Design the load-bearing back of a wafer pod's removable door. Millimetres; x/y from its centre, seen from outside; depths from its face.

Frame: pads 365.6×307.6 apart, narrowing 3°; shoulder 27.5 deep, whose 4 high lug at -168.5/60 must bar an upside-down door.
Gasket: foot 4.2×2.7, centred 5.3 inside the 365×307 edge.
Wafers: edges 16.7 deep, y -123 to 119.
Retainer: spine 12.3 deep; frame 26.4 deep, 3×40 windows at ±70.6/73, ±70.6/-77, 4.3 slots at ±72/-2.
Cams: ±129/0, bore 25.2, 19.9 deep, turned 90° by 1.7 N m.
Detent springs: eyes 4.1 at ∓78.8/±20.5, 3.7 at ∓69.6/±29.7.
Latch arms, above and below each cam: 31 wide, 6.5–9.5 deep, tips 161 away, 9 stroke; slots 8.5 wide, 50 and 102 away.
Cover: 357.4×299.4, M4 screws at ±96/±131, ±162/±131, ±129/±50.

Nitrogen pushes out with 157 N, the retainer 45 N. Washed, dried at 70 °C; no metal; static must drain. 20,000 yearly.

The wafers' edges reach 16.7 mm deep, while the latches need a floor at 20 mm. So the middle is a panel raised to 3.3 mm, hollow behind, with a latch bay on each side. Its upright sides also stiffen the door between the latches at top and bottom. Thirteen ribs in the hollow carry the retainer's spine.

I injection mould it in conductive polycarbonate, which drains static. Floor and panel are 3 mm, the rim 3.5.

The guide pins 50 mm from each cam are also screw bosses, which saves room. All twelve bosses are tapped after moulding. Two stops beside each cam post end the quarter turn.

Each latch tip holds (157 + 45)/4 = 51 N plus the gasket's push. Notches in the rim end 0.05 mm behind the arms and back them close to the frame. A lug on the inner face meets the frame's, so an upside-down door stands 3.5 mm proud.

CAD program (build123d, mm):

```python
"""Door chassis."""

from math import radians, tan
from build123d import *

DATUM = -1  # height of the load port's datum, 1 under the pod
MID = DATUM + 166.5  # height of the door's middle over the pod's underside
WAFER_1 = DATUM + 44 - MID  # SEMI E1.9: underside of the lowest wafer
WAFER_T = 0.775
PITCH = 10
SLOTS = 25
STACK = WAFER_1 + WAFER_T / 2 + PITCH * (SLOTS - 1) / 2  # middle of the wafers
DOOR_W = 365
DOOR_H = 307
DOOR_R = 19
DOOR_DRAFT = 3
KEY_X = 129
SHEET, RIM, PLAY, GATE = 3, 3.5, 0.3, (11, 2.3)
ARM_AT = 6.5
DISC_AT = 9.8
FLOOR_AT = 20
RIB_AT = 26
INNER_AT = FLOOR_AT + SHEET
PANEL, PANEL_DRAFT, LABEL, LABEL_Y, DIMPLE_PITCH = (124, 276), 15, (54, 23), 109, 50
PANEL_RIB_H, PANEL_RIB_PITCH = 6, 20  # behind the panel, under the retainer's spine
WAY_LUG, WAY_LUG_H = (168.5, -60), 4  # meets its twin on the frame's shoulder if the door is upside down
GROOVE_IN = 5.3
GROOVE_W = 3.6
CAM_R = 38
POST_R = 12.5
STOP_W = 3
STOP_H = 2.4
ARM_W = 31
GUIDES, GUIDE_D = (50, 102), 8
TIP_PLAY = 0.05  # of a thrown latch tip, which the gasket's push takes up
LEAF, LEAF_OFF, LEAF_WAY, LEAF_T = 50, 21, 225, 2.8  # cam spring: length, offset from the cam's axis, direction
LEAF_AT, LEAF_H, LEAF_ROOT, LEAF_POSTS = 13.3, 6.3, 14, ((0, 4), (-13, 3.6))  # posts: place and diameter
SCREW_X = 33
SCREW_Y = 131
BOSS_AT = 6
TIP_SCREWS = [(key + x, y) for key in (-KEY_X, KEY_X) for x in (-SCREW_X, SCREW_X) for y in (-SCREW_Y, SCREW_Y)]
COVER_SCREWS = TIP_SCREWS + [(key, side * GUIDES[0]) for key in (-KEY_X, KEY_X) for side in (-1, 1)]  # those in the guide pins take the keys' pull
STRIP_AT, FINGER_T, HOOK_X, HOOK_Y = 26.4, 1.6, 72, 75  # retainer and its hooks
DRAFT = 1
FINE_DRAFT = 0.6
THREAD_D = 4
TAP_DRILL = 3.3
CORED_D = 2.8
TAP_DEEP = 11
DRILL_DEEP = 12.5
CAMS = [Pos(-KEY_X, 0), Pos(KEY_X, 0) * Rot(0, 0, 180)]
ARMS = [cam * Rot(0, 0, turn) for cam in CAMS for turn in (0, 180)]
LEAVES = [cam * Rot(0, 0, LEAF_WAY) * Pos(-LEAF, LEAF_OFF) for cam in CAMS]


def slope(angle):
    return tan(radians(angle))


def deep(depth):
    """A plane behind the door's face, for the door's pieces."""
    return Plane.XY.offset(-depth)


def door_outline(inset):
    RectangleRounded(DOOR_W - 2 * inset, DOOR_H - 2 * inset, DOOR_R - inset)


def screw_hole(cored, tapped):
    """A blind hole down from the origin, cored as deep as its boss is high, and then drilled and tapped M4."""
    with BuildPart() as hole:
        with BuildSketch():
            Circle(CORED_D / 2)
        extrude(amount=-cored, taper=FINE_DRAFT)
        if tapped:
            point = DRILL_DEEP + TAP_DRILL / 2 / slope(59)
            with BuildSketch(Plane.XZ):
                Polygon((0, 0), (0, -point), (TAP_DRILL / 2, -DRILL_DEEP), (TAP_DRILL / 2, -TAP_DEEP),
                        (THREAD_D / 2, -TAP_DEEP), (THREAD_D / 2, 0), align=None)
            revolve()
    return hole.part


HOOKS = [Pos(0, STACK + y) * Rot(0, 0, turn) for y in (-HOOK_Y, HOOK_Y) for turn in (0, 180)]
CATCH_AT = STRIP_AT + FINGER_T + 0.1


def panel_recess():
    """The hollow behind the door's middle panel."""
    with BuildPart() as recess:
        with BuildSketch(deep(INNER_AT)):
            RectangleRounded(PANEL[0] - 4.6, PANEL[1] - 4.6, 9.7)
        extrude(amount=FLOOR_AT - SHEET - PLAY, taper=PANEL_DRAFT)
    return recess.part


tapped = True

floor, inner = deep(FLOOR_AT), deep(INNER_AT)
with BuildPart() as chassis:
    with BuildSketch():
        door_outline(0)
    extrude(amount=-RIB_AT, taper=DOOR_DRAFT)
    with BuildSketch():
        door_outline(RIM)
    extrude(amount=-FLOOR_AT, taper=DOOR_DRAFT, mode=Mode.SUBTRACT)
    with BuildSketch(), Locations((0, DOOR_H / 2)):  # land for the gate
        Rectangle(GATE[0] + 4, 2, align=(Align.CENTER, Align.MAX))
    extrude(amount=-GATE[1] - 0.5, taper=FINE_DRAFT)
    # Inner face and gasket groove
    with BuildSketch(deep(RIB_AT)):
        door_outline(GROOVE_IN - GROOVE_W / 2)
    extrude(amount=RIB_AT - INNER_AT, mode=Mode.SUBTRACT)
    with BuildSketch(deep(RIB_AT)) as rib:
        door_outline(GROOVE_IN + GROOVE_W / 2)
        add(offset(rib.sketch, amount=-2, mode=Mode.PRIVATE), mode=Mode.SUBTRACT)
    extrude(amount=RIB_AT - INNER_AT)
    # The middle panel rises to the cover, which makes room for the wafers' front edges
    with BuildSketch(floor):
        RectangleRounded(*PANEL, 12)
    extrude(amount=FLOOR_AT - SHEET - PLAY, taper=PANEL_DRAFT)
    add(panel_recess(), mode=Mode.SUBTRACT)
    with BuildSketch(deep(2 * SHEET + PLAY)), Locations((0, STACK)), GridLocations(0, PANEL_RIB_PITCH, 1, 13):
        Rectangle(PANEL[0] - 10, 1.8)
    extrude(amount=-PANEL_RIB_H, taper=DRAFT)
    with BuildSketch(inner), Locations(WAY_LUG):
        Rectangle(2.4, 12)
    extrude(amount=-WAY_LUG_H, taper=2)
    with BuildSketch(deep(SHEET + PLAY)):
        with GridLocations(0, 2 * LABEL_Y, 1, 2):  # frames of the two labels
            Rectangle(*LABEL)
            Rectangle(LABEL[0] - 4, LABEL[1] - 4, mode=Mode.SUBTRACT)
        with GridLocations(DIMPLE_PITCH, 2 * DIMPLE_PITCH, 3, 2):
            Circle(4.5)
    extrude(amount=-0.8, mode=Mode.SUBTRACT)
    # Latch bays: screw bosses, cam posts, guide pins, slide rails and spring posts
    with BuildSketch(floor):
        with Locations(TIP_SCREWS):
            Circle(4.7)
        with Locations(ARMS), Locations((0, GUIDES[0])):
            Circle(GUIDE_D / 2 + 0.2)
    extrude(amount=FLOOR_AT - BOSS_AT, taper=DRAFT)
    with BuildSketch(floor), Locations(CAMS):
        Circle(POST_R)
        Circle(POST_R - 2.2, mode=Mode.SUBTRACT)
    extrude(amount=FLOOR_AT - DISC_AT - SHEET - 0.5, taper=FINE_DRAFT)
    with BuildSketch(floor), Locations(CAMS), PolarLocations(POST_R + 1.5, 2):  # stops at both ends of the turn
        Rectangle(5, STOP_W - 0.06)
    extrude(amount=STOP_H)
    with BuildSketch(floor), Locations(ARMS), Locations((0, GUIDES[1])):
        Circle(GUIDE_D / 2 + 0.1)
        Circle(1.6, mode=Mode.SUBTRACT)
    extrude(amount=FLOOR_AT - SHEET - PLAY, taper=FINE_DRAFT)
    with BuildSketch(floor), Locations(ARMS), Locations((-10, CAM_R + 4), (10, CAM_R + 4)):
        Rectangle(2, DOOR_H / 2 - CAM_R - 6, align=(Align.CENTER, Align.MIN))
    extrude(amount=FLOOR_AT - ARM_AT - SHEET - 0.2, taper=DRAFT)
    with BuildSketch(floor), Locations(LEAVES), Locations([(x, 0) for x, _ in LEAF_POSTS]):
        Rectangle(1.6, 9)
    extrude(amount=FLOOR_AT - LEAF_AT - LEAF_H)
    with BuildSketch(floor), Locations(LEAVES):
        for x, diameter in LEAF_POSTS:
            with Locations((x, 0)):
                Circle(diameter / 2)
        with Locations((LEAF_ROOT, LEAF_T / 2 + 1.55)):  # backs the leaf's root, so that the posts' play doesn't slacken it
            Circle(1.5)
    extrude(amount=FLOOR_AT - LEAF_AT, taper=FINE_DRAFT)
    with BuildSketch(), Locations(ARMS), Locations((0, DOOR_H / 2 - 2)):  # notches for the tips
        Rectangle(ARM_W + 1.2, 8)
    extrude(amount=-ARM_AT - SHEET - TIP_PLAY, taper=DRAFT, mode=Mode.SUBTRACT)
    with Locations([(x, y, -BOSS_AT) for x, y in COVER_SCREWS]):
        add(screw_hole(FLOOR_AT + 0.5 - BOSS_AT, tapped), mode=Mode.SUBTRACT)
    # Pins and hooks for the retainer
    with BuildSketch(inner), Locations((0, STACK)), GridLocations(2 * HOOK_X, 0, 2, 1):
        Circle(2)
    extrude(amount=INNER_AT - CATCH_AT - 1, taper=DRAFT)
    for hook in HOOKS:
        with BuildSketch(hook * Plane.XZ.location), Locations((HOOK_X, 0)):
            Polygon((-1.6, -INNER_AT), (-1.4, -CATCH_AT - 2.6), (-0.4, -CATCH_AT - 2.6), (0.7, -CATCH_AT - 0.4), (0.7, -CATCH_AT),
                    (0, -CATCH_AT), (0, -STRIP_AT), (1.4, -STRIP_AT), (1.5, -INNER_AT), align=None)
        extrude(amount=5, both=True)

result = chassis.part
```
